Folding drone arms need a hand-turned lock that leaves no play. Distances run outward from the hinge pin.

The fixed side has a cone: 33.4 mm in diameter at −20 mm, widening at 8° per side to a 42 mm flange at −29 mm. An O-ring in the cone gives drag. From there the hinge is 30.5 mm in diameter. The arm side has a two-start thread from +10 to +26 mm, 32.9 mm over its crests, with 10 mm lead. After it comes a 30 mm tube, with a stop screw whose head begins at +67 mm.

Locked, the part bridges cone and thread and carries 21 N·m of bending at the pin. Open, it must lie wholly between +8 mm and the stop. Mating parts are hard-anodised aluminium. Expect rain, grit and no grease. 600 a year.

Locked, it must reach back over the cone; open, it has 59 mm of room. A sleeve 55 mm long does both. It starts at −28 mm, 1 mm short of the flange, and four turns move it 40 mm, to between +12 and +67 mm.

Acetal slides dry on anodised aluminium. Bore, thread and internal cone are turned in one chucking, so they share an axis, which the play-free seat depends on. The cone pulls tight over 7.5 mm, less the O-ring's groove. The thread climbs at under 6°, so friction holds it and the O-ring adds drag.

Outside it is 42 mm for the first 11 mm, then tapers to 36 mm. At the pin it measures 40 mm over a 33 mm thread groove, a section modulus of 3,370 mm³, so 21 N·m gives 6 MPa. The 30.8 mm core clears both hinge and tube.

The part in CadQuery (millimetres):

```python
"""Lock sleeve. Four turns of a two-start thread run it onto the fork's cone, where it holds the arm without play; the drag of the O-ring keeps it from shaking loose.
Drawn outward along x from its inner end, which lies at -28 mm from the hinge pin when locked; FORK_FACE, SLEEVE_AT and seat_r count from the pin."""

import math
import cadquery as cq

FORK_FACE = -20
FORK_SEAT_D = 33.4
SEAT_TAPER = 8
LOCK_D = 33
LOCK_CORE = 30.8
LOCK_PITCH = 5
LOCK_STARTS = 2
LOCK_ANGLE = 60
LOCK_TIP = 1.9
LOCK_BACKLASH = 0.085
SLEEVE_AT, SLEEVE_D, SLEEVE_TIP_D, SLEEVE_LENGTH, SLEEVE_PLAIN, SLEEVE_CONE = -28, 42, 36, 55, 11, 9
LOCK_LEAD = LOCK_PITCH * LOCK_STARTS


def tan(degrees):
    return math.tan(math.radians(degrees))


def seat_r(x):
    """The radius, at x, of the cone on which the sleeve seats."""
    return FORK_SEAT_D / 2 + (FORK_FACE - x) * tan(SEAT_TAPER)


SLEEVE_GROOVE_AT = (LOCK_PITCH / 2 + LOCK_BACKLASH - SLEEVE_AT) % LOCK_PITCH - LOCK_PITCH  # screwed tight, it bears on the flanks that push it home


def lock_thread(body, floor, depth, first, last):
    """Cuts the grooves along x, a turn at a time; their floor lies at a radius, and they open by depth from it."""
    flare = abs(depth) * tan(LOCK_ANGLE / 2)
    section = [(floor, -LOCK_TIP / 2), (floor, LOCK_TIP / 2), (floor + depth, LOCK_TIP / 2 + flare), (floor + depth, -LOCK_TIP / 2 - flare)]
    helix = cq.Wire.makeHelix(LOCK_LEAD, LOCK_LEAD, floor)
    turn = cq.Workplane("XZ").polyline(section).close().sweep(helix, isFrenet=True).val()
    for i in range(math.ceil((last - first) / LOCK_PITCH) + 1):
        place = cq.Location(cq.Plane.named("YZ", (first + i * LOCK_PITCH, 0, 0)))
        body = body.cut(cq.Workplane(obj=turn.moved(place)))
    return body


SLEEVE_PROFILE = [(SLEEVE_D / 2, 0), (SLEEVE_D / 2, SLEEVE_PLAIN), (SLEEVE_TIP_D / 2 + 0.5, SLEEVE_LENGTH - 1), (SLEEVE_TIP_D / 2, SLEEVE_LENGTH)]
SLEEVE_SEAT = [(seat_r(SLEEVE_AT) + 0.5, 0), *[(seat_r(SLEEVE_AT + x), x) for x in (0.5, SLEEVE_CONE)]]

sleeve = (
    cq.Workplane("YX")
    .polyline([*SLEEVE_PROFILE, (LOCK_CORE / 2, SLEEVE_LENGTH), (LOCK_CORE / 2, SLEEVE_CONE), *SLEEVE_SEAT[::-1]])
    .close()
    .revolve(360, (0, 0, 0), (0, 1, 0))
)
sleeve = lock_thread(sleeve, LOCK_D / 2, -1.4, SLEEVE_GROOVE_AT, SLEEVE_LENGTH)

result = sleeve
```
